Seal a small electronics case against the metal side plate of an exoskeleton's foot. Datum: x from the plate's middle, y up from the footplate.

- The case's rim is 76 mm wide, from y = 0.3 to 27, with 4 mm corners. It stops 1.2 mm from the plate. Its top edge has a 5 mm slot at x = 25, on the side away from the sensor wires, for the lead to the knee; a rubber grommet fills the slot and is glued to the seal.
- Its two feet, 5.8 mm across, pass through at (±33, 6.5) to reach the metal.
- Two board posts, 6.5 mm across, stand at (±8.5, 14).
- The plate has 6.5 mm holes at (±24.5, 5). Four thin sensor wires, a bundle of about 2 mm, come through one of them; the other is unused. Damp from the shoe must not follow.
- Left and right feet are mirror images, and one part should serve both.
- 120 a year.

A narrow frame under the rim would seal the case but leave the two holes in the plate open to the shoe. I use a full sheet, so the same piece covers both holes. The wires pass through a single 2.2 mm hole at (-24.5, 5). That leaves 0.1 mm all round their bundle, and gaps between the wires, so the hole alone doesn't keep damp out. I therefore have it filled at assembly: once the wires are through, they are spread, neutral-cure silicone is worked in between them, and a dab of it closes the hole. The dab stays under 6 mm across, clear of the case's rim, and cures for a day before the case goes on.

The case presses the foam only along its rim and round its feet. The sheet must therefore be glued to the plate all over, or damp would creep from either hole under the foam and up round the posts. The glue goes on at assembly, on whichever face meets the plate, since the piece is turned over for the other foot.

Closed-cell foam keeps water out at its cut edges. At 2 mm thick it is squeezed by 0.8 mm, or 40%, when the case reaches its stop. That takes up small unevenness in a sintered rim.

The outline follows the case. Holes are 6 mm for the feet and 7 mm for the posts, so neither drags the foam aside. Turned over, the piece fits the other foot, because only the wire hole has no twin across the centre line. It is cut flat on the laser.

The model, in FreeCAD:

```python
"""Sensor gasket. Glued to the foot's side plate, it also covers the plate's two wire holes.

The origin is at the ankle hinge, 95 above the footplate, so y = -95 here is y = 0 in the brief. Z runs from the middle of the foam's thickness.
"""

import FreeCAD as App
import Part
from FreeCAD import Vector


def pairs(*points):
    """Each point and its image across the centre line."""
    return [(side * x, y) for x, y in points for side in (1, -1)]


ANKLE = 102
GASKET_T = 2
SOLE_T = 3
FOOTPLATE_T = 4
FOOT_BASE = SOLE_T + FOOTPLATE_T - ANKLE
LEAD_HOLE = 24.5
FOOT_BOARD_Y = FOOT_BASE + 14
FOOT_BOARD_SCREWS = pairs((8.5, 0))
SENSOR_CASE_SCREWS = pairs((33, FOOT_BASE + 6.5))
SENSOR_CASE_Y = FOOT_BASE + 27
LEAD_HOLE_Y = FOOT_BASE + 5
SENSOR_CASE = (-38, 38, FOOT_BASE + 0.3, SENSOR_CASE_Y, 4)  # x0, x1, y0, y1, corner radius


def slab(x0, x1, y0, y1, radius, z0, z1):
    """A plate with rounded upright corners."""
    box = Part.makeBox(x1 - x0, y1 - y0, z1 - z0, Vector(x0, y0, z0))
    uprights = [e for e in box.Edges if e.BoundBox.ZLength > (z1 - z0) / 2]
    return box.makeFillet(radius, uprights)


def hole(d, z0, z1, points):
    """The cylinders to cut for holes of diameter d."""
    return [Part.makeCylinder(d / 2, z1 - z0, Vector(x, y, z0)) for x, y in points]


gasket = slab(*SENSOR_CASE, -GASKET_T / 2, GASKET_T / 2)
holes = hole(6, -GASKET_T, GASKET_T, SENSOR_CASE_SCREWS)
holes += hole(7, -GASKET_T, GASKET_T, [(x, FOOT_BOARD_Y + y) for x, y in FOOT_BOARD_SCREWS])
holes += hole(2.2, -GASKET_T, GASKET_T, [(-LEAD_HOLE, LEAD_HOLE_Y)])  # filled with silicone once the wires are through

result = gasket.cut(holes)
Part.show(result)
```
